A patrol robot's welded steel frame has upright 6 mm plates across it. The battery tray hangs below these plates and the electronics box stands on top of them. Both need something to be screwed to.

Requirements, measured from the robot's centre line and from the plate's face:
- Two M5 × 12 screws, 70 mm to each side, 8 mm from the plate's face.
- The screws first pass 2 to 5 mm of sheet.
- The plate's lower edge strip is 16 mm high, with an opening above it.
- The plate's lower edge is straight for about 200 mm, between two feet that reach 5 mm lower.
- Four places share a tray with an 8 kg battery, at three times its weight on bumps; two places hold the box.
- 480 a year.

Three times 8 kg is 235 N. The battery lies between the two middle bars of the four, so their four screws carry nearly all of it, about 60 N each. That is little for M5, so thread length and weld access set the sizes rather than strength.

I use S235 flat bar, 16 × 8 mm, sawn to 170 mm and welded to the plate's face. The 8 mm thickness gives M5 a full thread and covers only half of the 16 mm strip. The 16 mm width puts the holes on the bar's middle line, 8 mm from the plate. The length leaves 15 mm beyond each hole and stays between the plate's feet.

The two holes go right through, so water and chips don't collect in them. They are tapped once the frame is welded. One bar serves all six places.

CAD program (CadQuery, mm):

```python
"""Floor bar. y = 0 is its middle line, 8 mm from the plate's face; z = 0 is its underside."""

import cadquery as cq

BAR_L, BAR_W, BAR_T, BAR_HOLE_X = 170, 16, 8, 70


def make_floor_bar():
    return (
        cq.Workplane("XY")
        .box(BAR_L, BAR_W, BAR_T, centered=(True, True, False))
        .faces(">Z")
        .workplane(origin=(0, 0, BAR_T))
        .pushPoints([(-BAR_HOLE_X, 0), (BAR_HOLE_X, 0)])
        .hole(5)
    )


result = make_floor_bar()
```
